A robot hangs below a log. This arm joins its wrist, behind the log, to its elbow underneath. Datum: the elbow's axis and the body's middle plane; y to the rear, z up, x along the log from the middle of the elbow's motor.

- Below, an elbow plate offers a face at z = 17.5 from y = -8 to 17, and another at z = 30 from y = 23 to 81. M3 screws come up through them at x = ±7, at y = 5 and y = 68.
- Above, a wrist plate has a recess 28.4 mm along x, from y = 54.8 to 81.2, with its floor at z = 128. M3 screws come down at x = ±7, y = 62 and 74.
- A jaw swings in front: keep clear forward of y = 50 above z = 50.
- Loads: 29 N down at the elbow, and motor stalls about y of 5.4 N m at the wrist and 3.9 at the elbow.
- Screws must stand repeated removal. Two a year, indoors.

The jaw's space dictates the shape: a post at the rear, 28 x 26 mm, and a beam from its foot that runs forward below z = 43. Its top stands 1 mm deep in the wrist plate's recess with 0.2 mm play a side.

Two pieces suit filament printing. PETG is printed with the arm on its side, so the layers run along both post and beam and bending does not pull them apart. Walls are 1.5 mm. A 1 mm web splits the post into two 11 mm cells and the beam's cell is 10 mm high, short enough to bridge.

Wrist stall bends the hollow post: 5,400 / 1,350 = 4 MPa. Elbow stall twists the beam: 3,900 / (2 x 26.5 x 11.5 x 1.5) = 4.3 MPa. Both are low for PETG.

Eight 4 mm holes, 8 mm deep, take heat-set M3 inserts 6 mm long, so the screws can come out often. Inside corners have 4 mm radii.

The part in build123d (millimetres):

```python
"""Arm. A post behind the log and a beam that brings the elbow back under it."""

from build123d import *

INSERT_D = 4
INSERT_L = 6
LEAD_IN = 0.3
CRADLE_H = 13.5
ARM_W = 28
POST_Y = (55, 81)
ARM_TOP = 127
PLATE_T = 4
PILOT = 1
BEAM_Z, NOSE_Y, NOSE_R, SLOT_Y = (30, 43), -8, 18, (17, 23)
ARM_SCREW_PITCH, FOOT_SCREW_Y, MOUNT_SCREW_Y = 14, (5, 68), (62, 74)
WALL, WEB = 1.5, 1  # the prints are hollow, in cells that the printer can bridge
BASE = (Align.CENTER, Align.CENTER, Align.MIN)
HANG = (Align.CENTER, Align.CENTER, Align.MAX)
CORNER = (Align.MIN, Align.MIN)


def near(sketch, *points):
    """The corners of a sketch that lie at these points."""
    return [sketch.vertices().sort_by_distance((*p, 0))[0] for p in points]


FOOT_TOP = CRADLE_H + PLATE_T
ARM_SCREW_X = (-ARM_SCREW_PITCH / 2, ARM_SCREW_PITCH / 2)
FOOT_SCREWS = [(x, y, z) for y, z in zip(FOOT_SCREW_Y, (FOOT_TOP, BEAM_Z[0])) for x in ARM_SCREW_X]
MOUNT_SCREWS = [(x, y, ARM_TOP + PILOT) for y in MOUNT_SCREW_Y for x in ARM_SCREW_X]
INSERT_DEPTH = INSERT_L + 2
CELL_Z = (BEAM_Z[0] + INSERT_DEPTH + WALL, ARM_TOP + PILOT - INSERT_DEPTH - WALL)

cell = (POST_Y[1] - POST_Y[0] - 2 * WALL - WEB) / 2
with BuildPart() as arm:
    with BuildSketch(Plane.YZ) as side:
        Polygon((NOSE_Y, FOOT_TOP), (SLOT_Y[0], FOOT_TOP), (SLOT_Y[0], BEAM_Z[0]), (POST_Y[1], BEAM_Z[0]), (POST_Y[1], ARM_TOP + PILOT),
                (POST_Y[0], ARM_TOP + PILOT), (POST_Y[0], BEAM_Z[1]), (NOSE_Y, BEAM_Z[1]), align=None)
        fillet(near(side.sketch_local, (NOSE_Y, BEAM_Z[1])), NOSE_R)
        fillet(near(side.sketch_local, (SLOT_Y[0], BEAM_Z[0]), (POST_Y[0], BEAM_Z[1])), 4)
    extrude(amount=ARM_W / 2, both=True)
    chamfer(arm.faces().filter_by(Axis.X).edges(), 0.5)
    with BuildSketch(Plane.YZ):
        with Locations((sum(POST_Y) / 2, sum(CELL_Z) / 2)), GridLocations(cell + WEB, 0, 2, 1):
            Rectangle(cell, CELL_Z[1] - CELL_Z[0])
        with Locations((NOSE_Y + NOSE_R - 2, BEAM_Z[0] + WALL)):
            Rectangle(POST_Y[0] - NOSE_Y - NOSE_R + 2, BEAM_Z[1] - BEAM_Z[0] - 2 * WALL, align=CORNER)
    extrude(amount=ARM_W / 2 - WALL, both=True, mode=Mode.SUBTRACT)
    with Locations(*FOOT_SCREWS):  # heat-set inserts
        Cylinder(INSERT_D / 2, INSERT_DEPTH, align=BASE, mode=Mode.SUBTRACT)
        Cone(INSERT_D / 2 + LEAD_IN, INSERT_D / 2, LEAD_IN, align=BASE, mode=Mode.SUBTRACT)
    with Locations(*MOUNT_SCREWS):
        Cylinder(INSERT_D / 2, INSERT_DEPTH, align=HANG, mode=Mode.SUBTRACT)
        Cone(INSERT_D / 2, INSERT_D / 2 + LEAD_IN, LEAD_IN, align=HANG, mode=Mode.SUBTRACT)

result = arm.part
```
